A kitchen tap's body joins supplies, valve and swivel spout; 20,000 a year. Datum: deck top, spout's axis; x forward. A 56 mm base ring ends at z 12, its 42.9 spigot at 18. At radius 9.5, z 20, enter M10x1 hoses (cold 280° from x, hot 10°; 10.9 collars 3.7 long, thread to 11) and an M8 stud (145°, 10 deep). From z 44.5 the valve's axis rises 15° toward +y. Its 28 mm cartridge seats 8.5 along; an M32x1 nut presses its shoulder 19.5 further. Its foot, angles from upward toward x: inlets 5 at radius 6.5 (cold 5°, hot 85°), return 7 at 3.5 (225°), 3.7 pegs, 2 long, at 10.3 (165°, 285°). The spout's 16.7 spigot hangs 38.5 below z 140.5 in a 19 bush (9 long, flange 0.8) and 17 mm O-rings; a rear M5 screw at z 123.5 holds it. Loads: 14 N·m, 10 bar, 80 °C.

Three water ways have to cross inside one cone, and the mixed one bends back from the valve's seat to the spout. I die-cast the body in CC754S brass round one sand core that forms this bent way, then machine the rest and plate it with chrome. The core opens into a chamber with 3.5 mm walls, which also saves metal.

The inlets are straight drillings, 5 mm from the seat, and meet 7 mm risers from the hose ports. The side housing is 42 mm across, which leaves 5 mm of wall outside the M32 thread.

The spout's socket is 17 mm where the O-rings run. Above that it is relieved to 18 mm, down past the screw's hole, so that the O-rings aren't cut on their way in. A 30° lead-in then squeezes them. The screw's head seats on a flat in the back, so tightening it doesn't clamp the spigot. A 43 mm recess in the foot centres the body on the base ring.

CAD program (FreeCAD, mm):

```python
"""Body."""

import FreeCAD as App
import Part
from FreeCAD import Vector
from math import cos, radians, sin, tan

LEAD_IN = 0.8
PITCH = {4: 0.7, 5: 0.8, 6: 1, 8: 1.25, 10: 1, 24: 1, 32: 1}    # by thread diameter; M10, M24 and M32 are fine
RUNOUT = 1.6                     # pitches: tapped past a screw's tip, and drilled past the tap
BASE_H = 12
CONE_D, CONE_TOP, SLEEVE_D = 51.5, 133, 24
SIDE_Z, SIDE_ANGLE, SIDE_D, SIDE_END, SIDE_BLEND = 44.5, 15, 42, 41.5, 2
BODY_WALL, RECESS_D, RECESS_TOP = 3.5, 43, 20
CHAMBER_Z, NECK_CORE_D = (68, 96), 14            # cored room for the mixed water
LEG_AT, LEG_D, ELBOW_S = (-10, -3.5), 10, -0.5   # cored way from the seat up to that room
SEAT_S, CARTRIDGE_BORE_D = 8.5, 28.2             # for a cartridge of 28
PORT_R, STUD_ANGLE, RISER_D = 9.5, 145, 7
HOSE_ANGLES = STUD_ANGLE + 135, STUD_ANGLE - 135    # cold, hot
HOSE_THREAD, HOSE_THREAD_L, HOSE_GLAND_D, HOSE_GLAND_L = 10, 7, 11, 4    # M10x1 hose ports
STUD_THREAD = 8
STUD_IN = 10
COLLAR_Z = 140.5
SOCKET_D = 17
SPIGOT_L = 38.5
BUSH_D = 19
BUSH_L = 9
BUSH_FLANGE_T = 0.8
KEEPER_DROP = 17
KEEPER_SEAT = 12.4
KEEPER_THREAD = 5
KEEPER_HEAD_D = 6.5
KEEPER_HEAD_H = 2.7
BODY_TOP = COLLAR_Z - BUSH_FLANGE_T
BUSH_BORE_DROP = BUSH_FLANGE_T + BUSH_L + 0.7
RELIEF_D, RELIEF_DROP = 18, KEEPER_DROP + 3      # the O-rings pass the screw hole untouched
TURN = 90
INLET_D, INLET_R, INLET_ANGLES = 5, 6.5, (5, 85)
RETURN_D, RETURN_R = 7, 3.5
PEG_HOLE_D = 4
PEG_HOLE_L = 2.5
PEG_R = 10.3
SHOULDER_Z = 19.5
KEY_ANGLES = [TURN / 2 + turn for turn in (0, 120, 240)]    # the cartridge's pegs stand at the last two
NUT_THREAD = 32
SIDE_AXIS = Vector(0, cos(radians(SIDE_ANGLE)), sin(radians(SIDE_ANGLE)))
SIDE = App.Placement(Vector(0, 0, SIDE_Z),
                     App.Rotation(Vector(0, -sin(radians(SIDE_ANGLE)), cos(radians(SIDE_ANGLE))),
                                  Vector(1, 0, 0), SIDE_AXIS, "ZXY"))


def polar(r, angle):
    return r * cos(radians(angle)), r * sin(radians(angle))


HOSE_PORTS = [polar(PORT_R, angle) for angle in HOSE_ANGLES]
STUD_PORT = polar(PORT_R, STUD_ANGLE)
INLETS = [polar(INLET_R, angle) for angle in INLET_ANGLES]
RETURN = polar(RETURN_R, TURN / 2 + 180)
PEGS = [polar(PEG_R, angle) for angle in KEY_ANGLES[1:]]
INLET_REACHES = [(y - SIDE.multVec(Vector(*inlet, SEAT_S)).y) / cos(radians(SIDE_ANGLE))
                 for inlet, (_, y) in zip(INLETS, HOSE_PORTS)]
INLET_ENDS = [SIDE.multVec(Vector(*inlet, SEAT_S + reach))
              for inlet, reach in zip(INLETS, INLET_REACHES)]    # where each inlet meets its riser
INLET_DEPTHS = [round(1 - reach, 1) for reach in INLET_REACHES]


def seat_at(x, y):
    """A place on the cartridge seat, facing out of the side housing."""
    return SIDE * App.Placement(Vector(x, y, SEAT_S), App.Rotation())


def recess_at(x, y):
    """A place on the roof of the base recess, facing down."""
    return App.Placement(Vector(x, y, RECESS_TOP), App.Rotation(Vector(1, 0, 0), 180))


def turned(profile, at=App.Placement()):
    """A solid turned about the z axis of a place, from its (diameter, z) corners."""
    points = [Vector(d / 2, 0, z) for d, z in profile]
    face = Part.Face(Part.makePolygon(points + points[:1]))
    solid = face.revolve(Vector(0, 0, 0), Vector(0, 0, 1), 360)
    solid.Placement = at
    return solid


def drilled(d, depth, at):
    """A blind hole down from a place, with the drill's point."""
    return turned([(0, -depth - d / 2 / tan(radians(70))), (d, -depth), (d, 0), (0, 0)], at)


def lead_in_d(d):
    """The wide end of a 30 degree cone that guides an O-ring or a piece into a bore."""
    return d + 2 * LEAD_IN * tan(radians(30))


def tap_depths(d, screw_in):
    """How deep the thread and the tap drill go for a screw that enters so far."""
    return screw_in + RUNOUT * PITCH[d], screw_in + 2 * RUNOUT * PITCH[d]


def tapped(d, screw_in, at):
    """A blind tapped hole down from a place."""
    thread, drill = tap_depths(d, screw_in)
    drill_d = d - PITCH[d]
    return turned([(0, -drill - drill_d / 2 / tan(radians(70))), (drill_d, -drill), (drill_d, -thread),
                   (d, -thread), (d, 0), (0, 0)], at)


def cone_d(z):
    return CONE_D - (CONE_D - SLEEVE_D) * (z - BASE_H) / (CONE_TOP - BASE_H)


def make_casting_skin():
    """Cone and side housing, solid."""
    housing = Part.makeCylinder(SIDE_D / 2, SIDE_END)
    housing.Placement = SIDE
    skin = turned([(0, BASE_H), (CONE_D, BASE_H), (SLEEVE_D, CONE_TOP), (SLEEVE_D, BODY_TOP),
                   (0, BODY_TOP)]).fuse(housing)
    seam = [edge for edge in skin.Edges if not isinstance(edge.Curve, (Part.Circle, Part.Line))]
    return skin.makeFillet(SIDE_BLEND, seam)


def make_chamber():
    """The cored way of the mixed water, from the seat to the swivel."""
    floor, roof = CHAMBER_Z
    floor_d, roof_d = [cone_d(z) - 2 * BODY_WALL for z in CHAMBER_Z]
    neck = COLLAR_Z - SPIGOT_L
    elbow = SIDE.multVec(Vector(*RETURN, ELBOW_S))
    foot = Vector(*LEG_AT, elbow.z)
    room = turned([(0, floor), (floor_d, floor), (roof_d, roof), (NECK_CORE_D, neck), (0, neck)])
    rims = [edge for edge in room.Edges
            if isinstance(edge.Curve, Part.Circle) and edge.Curve.Center.z < neck - 1]
    room = room.makeFillet(3, rims)
    leg = Part.makeCylinder(LEG_D / 2, floor - foot.z + 4, foot)
    heel = Part.makeSphere(LEG_D / 2, foot)
    link = Part.makeCylinder((RETURN_D - 1) / 2, (foot - elbow).Length, elbow, foot - elbow)
    way = Part.makeCylinder(RETURN_D / 2, RETURN_D / 2 + SEAT_S - ELBOW_S + 2,
                            SIDE.multVec(Vector(*RETURN, ELBOW_S - RETURN_D / 2)), SIDE_AXIS)
    return room.fuse(leg).fuse(heel).fuse(link).fuse(way)


skin, chamber = make_casting_skin(), make_chamber()
nut_in = SIDE_END - SEAT_S - SHOULDER_Z

# base recess
recess = turned([(0, BASE_H), (lead_in_d(RECESS_D), BASE_H), (RECESS_D, BASE_H + LEAD_IN),
                 (RECESS_D, RECESS_TOP), (0, RECESS_TOP)])

# swivel socket, relief and bush bore
relief_z, bush_z = COLLAR_Z - RELIEF_DROP, COLLAR_Z - BUSH_BORE_DROP
socket = turned([(0, CHAMBER_Z[1]), (SOCKET_D, CHAMBER_Z[1]), (SOCKET_D, relief_z - LEAD_IN),
                 (lead_in_d(SOCKET_D), relief_z), (RELIEF_D, relief_z), (RELIEF_D, bush_z),
                 (BUSH_D, bush_z), (BUSH_D, BODY_TOP), (0, BODY_TOP)])

# keeper screw
keeper = Vector(-KEEPER_SEAT, 0, COLLAR_Z - KEEPER_DROP)
keeper_hole = Part.makeCylinder(KEEPER_THREAD / 2, KEEPER_SEAT, keeper, Vector(1, 0, 0))
keeper_head = Part.makeCylinder((KEEPER_HEAD_D + 0.5) / 2, KEEPER_HEAD_H, keeper, Vector(-1, 0, 0))

# cartridge bore and nut thread
thread, drill = tap_depths(NUT_THREAD, nut_in)
nut_drill_d = NUT_THREAD - PITCH[NUT_THREAD]
cartridge_bore = turned([(0, SEAT_S), (CARTRIDGE_BORE_D, SEAT_S),
                         (CARTRIDGE_BORE_D, SIDE_END - drill - LEAD_IN),
                         (lead_in_d(CARTRIDGE_BORE_D), SIDE_END - drill),
                         (nut_drill_d, SIDE_END - drill), (nut_drill_d, SIDE_END - thread),
                         (NUT_THREAD, SIDE_END - thread), (NUT_THREAD, SIDE_END), (0, SIDE_END)],
                        SIDE)

body = skin
for hollow in (chamber, recess, socket, keeper_hole, keeper_head, cartridge_bore):
    body = body.cut(hollow)

for peg in PEGS:
    body = body.cut(drilled(PEG_HOLE_D, PEG_HOLE_L, seat_at(*peg)))

for inlet, depth, port, end in zip(INLETS, INLET_DEPTHS, HOSE_PORTS, INLET_ENDS):
    gland = turned([(0, -HOSE_GLAND_L), (HOSE_GLAND_D, -HOSE_GLAND_L), (HOSE_GLAND_D, -LEAD_IN),
                    (lead_in_d(HOSE_GLAND_D), 0), (0, 0)], recess_at(*port))
    body = body.cut(drilled(INLET_D, depth, seat_at(*inlet)))
    body = body.cut(drilled(RISER_D, end.z + INLET_D / 2 - RECESS_TOP, recess_at(*port)))
    body = body.cut(gland)
    body = body.cut(tapped(HOSE_THREAD, HOSE_GLAND_L + HOSE_THREAD_L, recess_at(*port)))

body = body.cut(tapped(STUD_THREAD, STUD_IN, recess_at(*STUD_PORT)))

result = body.removeSplitter()
Part.show(result)
```
